- Fixed foot of a portable camera robot arm; it carries the first, vertical joint and takes in the supply lead. 300 a year, used indoors.
- Datum: centre of the underside, z up, angles from +x.
- Below: a 132 mm lock plate with a spigot 79.96 mm across and 3 mm high, and four M8 threads on a 116 mm circle at 39°, 141°, 219° and 321°. These screws go in from above with the arm complete.
- Above: the joint's output face at z = 121, looking down. It has eight M6 threads, 7.5 mm deep, on a 46 mm circle from 22.5°, a 4 mm dowel at 0° on that circle, and a tube head 27.96 mm across that reaches 6 mm down.
- Round the output turns an 83 mm body. The next link, 100 mm across, begins at z = 141. A seam ring of 95.3 mm is bonded into the base's top, 3 mm deep.
- Supply socket: M15 x 1, thread 10 mm long, flange 18 mm, at z = 13 and 70°.
- Loads: 157 Nm about the axis, and 157 Nm of tilt when the next joint pulls at its peak.

The base joins a 100 mm joint to a wider screw circle, with a cable room between. At 300 a year I sand-cast it in A356 round one core, then machine both ends.

- The outside flares from 100 mm at the top to 134 mm at the foot, with a general wall of 4 mm.
- A 6 mm web carries the joint. M6 x 12 screws leave 6 mm of thread in the output, and are driven from below through the open 80 mm pilot.
- The cup above the web is 93.4 mm wide, so the turning 83 mm body has 5.2 mm of room all round.
- The M8 heads sit in 14.5 mm scallops on 10 mm of solid metal, reached from outside. Tilting about the lock plate's edge, two screws 102 mm away share 157 Nm: about 0.77 kN each.
- Each scallop is milled on outward through the skin, 14.5 mm wide and down to z = 10. A round scallop alone would leave a lip in front of each screw head, 1.5 mm thick at the bottom and thinning to a feather edge above. A sand-cast skin can wander by as much, so the lip might break out ragged. Between the cut and the cable room at least 3.3 mm of wall remains.
- A 23 mm boss inside gives the socket its full 10 mm of thread, behind a 20 mm spot face.

The model, in CadQuery:

```python
"""Base."""

import math
import cadquery as cq

SHOULDER_HEIGHT = 240
A1_SEAM = 99
SEAM_GAP = 0.6
CLEAR = {6: 6.6, 8: 9}
SLIP = 0.04
EASY = 0.1
LOCK_PILOT = 80
BASE_H = SHOULDER_HEIGHT - A1_SEAM - SEAM_GAP
BASE_R = 67
BASE_SKIRT = 21
BASE_WALL = 4
BASE_FLOOR = 4  # underside of the hollow
BASE_FLANGE = 10
BASE_FLARE = [(66.5, BASE_SKIRT), (63, 35), (57.3, 50), (53.5, 68), (51, 100), (50, BASE_H)]  # radius, height
BASE_BOLT_R, BASE_BOLT_ANGLES, SCALLOP_D = 58, (39, 141, 219, 321), 14.5
SCALLOP_RUN = 20  # outward from the screw, through the skin
SOCKET_D = 15
SOCKET_FACE = 20
SOCKET_R = 65
SOCKET_Z = 13
SOCKET_ANGLE = 70
SOCKET_BOSS, SOCKET_THREAD = 23, 10  # inside the base
REACH_OUT = 20
SEAM_SEAT = 3

CUP_D = 93.4  # bore of the cup
SEAM_D = 95.3 + EASY  # seat of the seam ring
HEAD_D = 28  # head of the output tube
WEB = 6  # under the output
OUT_SCREW = 6
OUT_CIRCLE = 46
OUT_DOWEL = 4
BASE_CUP = SHOULDER_HEIGHT - A1_SEAM - REACH_OUT


def polar(radius, *angles):
    return [(radius * math.cos(math.radians(a)), radius * math.sin(math.radians(a))) for a in angles]


SOCKET_PLANE = cq.Plane(
    origin=(*polar(SOCKET_R, SOCKET_ANGLE)[0], SOCKET_Z),
    xDir=(0, 0, -1),
    normal=(*polar(1, SOCKET_ANGLE)[0], 0),
)


def turned(points):
    """The solid of a section (radius, z) that is revolved about Z."""
    return cq.Workplane("XZ").polyline(points).close().revolve(360, (0, 0, 0), (0, 1, 0))


def cup_cut():
    """The cup that goes over a gear's output, the pilot in its web and the seat of the seam ring in its rim."""
    mouth, seat, pilot, face = CUP_D / 2, SEAM_D / 2, (HEAD_D + SLIP) / 2, REACH_OUT - SEAM_GAP
    cup = turned([
        (0, -WEB - 1), (pilot, -WEB - 1), (pilot, -0.5), (pilot + 0.5, 0),
        (mouth, 0), (mouth, face - SEAM_SEAT), (seat, face - SEAM_SEAT), (seat, face - 0.5),
        (seat + 0.5, face), (seat + 0.5, face + 5), (0, face + 5),
    ])
    screws = (
        cq.Workplane("XY", origin=(0, 0, 1))
        .polarArray(OUT_CIRCLE / 2, 22.5, 360, 8)
        .circle(CLEAR[OUT_SCREW] / 2)
        .extrude(-(WEB + 1.5))
    )
    dowel = (
        cq.Workplane("XY", origin=(0, 0, 1))
        .center(OUT_CIRCLE / 2, 0)
        .circle((OUT_DOWEL + 0.02) / 2)
        .extrude(-(WEB + 1.5))
    )
    return cup.union(screws).union(dowel)


def flare(wall=0.0):
    """The base's outer body or, with a wall, the room under its web."""
    curve = [(r - wall, z) for r, z in BASE_FLARE]
    return (
        cq.Workplane("XZ")
        .moveTo(0, 0)
        .lineTo(BASE_R - wall, 0)
        .lineTo(*curve[0])
        .spline(curve[1:], includeCurrent=True)
        .lineTo(0, BASE_H)
        .close()
        .revolve(360, (0, 0, 0), (0, 1, 0))
    )


def base_hollow():
    """Between the foot's flange and the web, round the scallops."""
    room = cq.Workplane("XY", origin=(0, 0, BASE_FLOOR)).rect(200, 200).extrude(BASE_CUP - WEB - BASE_FLOOR)
    pillars = (
        cq.Workplane("XY")
        .pushPoints(polar(BASE_BOLT_R, *BASE_BOLT_ANGLES))
        .circle(SCALLOP_D / 2 + BASE_WALL)
        .extrude(BASE_H)
    )
    boss = cq.Workplane(SOCKET_PLANE).circle(SOCKET_BOSS / 2).extrude(-SOCKET_THREAD)
    return flare(BASE_WALL).intersect(room).cut(pillars).cut(boss)


base = flare().cut(base_hollow()).cut(cup_cut().translate((0, 0, BASE_CUP)))
base = base.cut(turned([(0, 0), (LOCK_PILOT / 2 + 0.5, 0), (LOCK_PILOT / 2, 0.5), (LOCK_PILOT / 2, 5), (0, 5)]))
base = base.cut(
    cq.Workplane("XY")
    .pushPoints(polar(BASE_BOLT_R, *BASE_BOLT_ANGLES))
    .circle(CLEAR[8] / 2)
    .extrude(BASE_FLANGE)
)

# Room for the screw heads, open to the outside, so that no thin lip stays in front of them.
for angle in BASE_BOLT_ANGLES:
    base = base.cut(
        cq.Workplane("XY", origin=(0, 0, BASE_FLANGE))
        .pushPoints(polar(BASE_BOLT_R + SCALLOP_RUN / 2, angle))
        .slot2D(SCALLOP_RUN + SCALLOP_D, SCALLOP_D, angle)
        .extrude(BASE_H)
    )

# spot face and thread of the socket
base = base.cut(cq.Workplane(SOCKET_PLANE).circle(SOCKET_FACE / 2).extrude(5))
base = base.cut(cq.Workplane(SOCKET_PLANE).circle(SOCKET_D / 2).extrude(-(SOCKET_THREAD + 1)))

result = base
```
